This lever holds one end of the toggle that keeps a circuit breaker closed. Once its pawl lets go, it must swing 45°, top to the rear, even with dry faces (friction 0.3).

Datum: its 12 mm axle, which turns with it. Angles run from straight back, upward positive, with the lever latched.
- Toggle pin: 8.02 mm, at 31 mm and -126°, between two links 8.4 mm apart.
- Pawl: pivot 20 mm in front and 45 mm above; its nose, of 4 mm radius, bears at 34 mm and 80°. After release it must ride on the lever, at about 73°.
- Stop: an 8 mm pin, met at 24 mm radius, 1° beyond the latched position.
- Reset spring: up to 16 N, on a 4 mm peg at 28 mm and 100°.

The toggle pushes with 1.47 kN on a line 21.6 mm from the axle: 32 N m. We build 4,000 a year.

The pawl carries 32 / 0.034 = 0.94 kN on a line contact 8 mm long. With a 4 mm nose that is about 1,040 MPa, which would dent soft steel. So the lever is fine-blanked from 16MnCr5, case-hardened and ground in its bores. Its 8 mm thickness leaves 0.2 mm to each link.

The latching face leans 6° from the radius. The lever's push then acts 9.7 mm from the pawl's pivot, and friction acts against it at 26.6 mm. Dry, 9.7 - 0.3 x 26.6 = 1.7 mm still throws the pawl out. A radial face would give 6.8 - 0.3 x 27.5, which is negative, and the pawl would stick.

Behind the face, a rim of 36 mm radius runs on for about 50°. The pawl therefore still rides on it after the 45° swing. The rim's far edge is the heel that meets the stop.

The axle and the spring's peg are pressed in. The toggle pin turns in an 8.1 mm eye.

The model, in OpenSCAD:

```openscad
// Trip lever. Drawn latched. The pawl holds the sector's leading face, and rides on its rim once released; the face is raked to throw the pawl out even when dry.

$fn = 96;

PRESS = 0.02;
EYE = 0.1;  // an eye that turns on a pressed pin is reamed this much over

HUB = [0, 0];
CORE_T = 8;
TRIP_ARM = [31, -126];
TRIP_RIM = 36;
TRIP_FACE = 80;
TRIP_HEEL = 130;
TRIP_AXLE_D = 12;
TRIP_RAKE = 6;
PEG_D = 4;
TRIP_PEG = [28, 100];

eps = 0.01;

function polar(centre, radius, angle) = centre + radius * [cos(angle), sin(angle)];

function arc(radius, a0, a1, steps = 48) =
    [for (i = [0:steps]) polar(HUB, radius, a0 + (a1 - a0) * i / steps)];

module disc(d, centre) {
    translate(centre) circle(d = d);
}

// Two circles and the tangents between them.
module limb(a, ra, b, rb) {
    hull() {
        disc(2 * ra, a);
        disc(2 * rb, b);
    }
}

// Part of a ring about the origin.
module sector(r0, r1, a0, a1) {
    polygon(concat(arc(r1, a0, a1), arc(r0, a1, a0)));
}

// Rounds the corners that are left on an outline.
module ease(r) {
    offset(r = -r) offset(delta = r)  // inner corners
        offset(r = r) offset(delta = -r)  // outer corners
            children();
}

// A flat piece, from x = 0 to t.
module blank(t) {
    rotate([90, 0, 90]) linear_extrude(t) children();
}

eye = polar(HUB, TRIP_ARM[0], TRIP_ARM[1]);
seat = polar(HUB, TRIP_RIM - 2, TRIP_FACE);
root = polar(seat, -28, TRIP_FACE + TRIP_RAKE);
tip = polar(seat, 6, TRIP_FACE + TRIP_RAKE);

module flat() {
    difference() {
        ease(1.5) {
            union() {
                difference() {
                    sector(8, TRIP_RIM, TRIP_FACE - 25, TRIP_HEEL);
                    polygon([root, polar(root, 2 * TRIP_RIM, TRIP_FACE - 45), tip]);
                }
                limb(HUB, 12, eye, 9);
            }
        }
        disc(TRIP_AXLE_D, HUB);
        disc(8 + EYE, eye);
        disc(PEG_D - PRESS, polar(HUB, TRIP_PEG[0], TRIP_PEG[1]));
    }
}

blank(CORE_T) flat();
```
